A small gearmotor raises and lowers a mower's cutting unit through one pair of gears. This is the gear on the motor. Heights are from the shaft's lower end.

- Shaft: 6 mm, with two flats 5 mm across over its last 8 mm. The gear must stay on without a screw.
- Mate: a 46-tooth spur gear, module 1, 20 degrees, 38 mm from the shaft's axis. Its teeth span heights 0 to 7 mm.
- Torque: 0.24 N m at 120 rpm, with peaks of twice that.
- Duty: a few moves a day, both ways, inside a dry housing; it should run quietly.
- Room: a floor lies 1.3 mm below the shaft's end. Two screw heads hang down to 8.1 mm, from 12.7 mm radius outward.
- Quantity: 20,000 a year.

A 38 mm centre distance with 46 teeth of module 1 leaves 30 teeth for this gear. At the peak torque the teeth push with 0.48 / 0.015 = 32 N. Over a 7 mm face that bends them with about 32 / (7 x 0.36) = 13 MPa, which moulded PA6 carries. It also runs quietly and needs no cutting.

The bore is 5.88 mm with flats 4.9 mm across, slightly under the shaft's size. It grips when pressed on, and the flats carry the torque.

A solid gear would shrink unevenly and pull the teeth out of round. A ring-shaped hollow from the top leaves a 3 mm web, a rim about 2.4 mm thick under the teeth, and a 13 mm hub.

The hub stands 1 mm above the teeth and so uses the full 8 mm of flats. The rim stops at 7 mm, which clears the screw heads by 1.1 mm.

The part in FreeCAD (millimetres):

```python
"""Pinion."""

import math
import FreeCAD as App
import Part
from FreeCAD import Vector

GEAR_WIDTH = 7
PINION_TEETH = 30
MODULE = 1


def turned(*profile):
    """A revolve of (r, z) points about Z."""
    points = [Vector(r, 0, z) for r, z in profile]
    section = Part.Face(Part.makePolygon(points + points[:1]))
    return section.revolve(Vector(0, 0, 0), Vector(0, 0, 1), 360)


def post(d, z0, z1, draft):
    """A pin or boss, d across at z0, that narrows toward z1."""
    height = z1 - z0
    return Part.makeCone(d / 2, d / 2 - height * math.tan(math.radians(draft)), height, Vector(0, 0, z0))


def flatted(d, across, z0, z1):
    """A round with two flats."""
    rod = Part.makeCylinder(d / 2, z1 - z0, Vector(0, 0, z0))
    return rod.common(Part.makeBox(across, 2 * d, z1 - z0, Vector(-across / 2, -d, z0)))


def spur(teeth, backlash=0.15):
    """An involute spur gear's outline, 20 degrees, with a tooth on +X."""
    pitch = MODULE * teeth / 2
    base, root, tip = pitch * math.cos(math.radians(20)), pitch - 1.25 * MODULE, pitch + MODULE

    def involute(r):
        a = math.acos(min(base / r, 1))
        return math.tan(a) - a

    def half(r):
        return (math.pi * MODULE / 2 - backlash) / (2 * pitch) + involute(pitch) - involute(r)

    def at(r, a):
        return Vector(r * math.cos(a), r * math.sin(a), 0)

    def spline(points):
        curve = Part.BSplineCurve()
        curve.interpolate(points)
        return curve.toShape()

    edges, radii = [], [root + (tip - root) * k / 4 for k in range(5)]
    step = 2 * math.pi / teeth
    for k in range(teeth):
        turn = k * step
        rise = [at(r, turn - half(r)) for r in radii]
        fall = [at(r, turn + half(r)) for r in reversed(radii)]
        edges += [
            spline(rise),
            Part.makeLine(rise[-1], fall[0]),
            spline(fall),
            Part.makeLine(fall[-1], at(root, turn + step - half(root))),
        ]
    return Part.Face(Part.Wire(edges))


def gear(teeth, hub_top):
    """A toothed rim on a web and a hub."""
    rim = spur(teeth).extrude(Vector(0, 0, GEAR_WIDTH))
    recess = turned(
        (6.5, GEAR_WIDTH),
        (6.7, 3),
        (teeth * MODULE / 2 - 3.8, 3),
        (teeth * MODULE / 2 - 3.6, GEAR_WIDTH),
    )
    return rim.cut(recess).fuse(post(13, GEAR_WIDTH, hub_top, 1)).removeSplitter()


pinion = gear(PINION_TEETH, GEAR_WIDTH + 1)
pinion = pinion.cut(flatted(5.88, 4.9, 0, GEAR_WIDTH + 1)).removeSplitter()

result = pinion
Part.show(result)
```
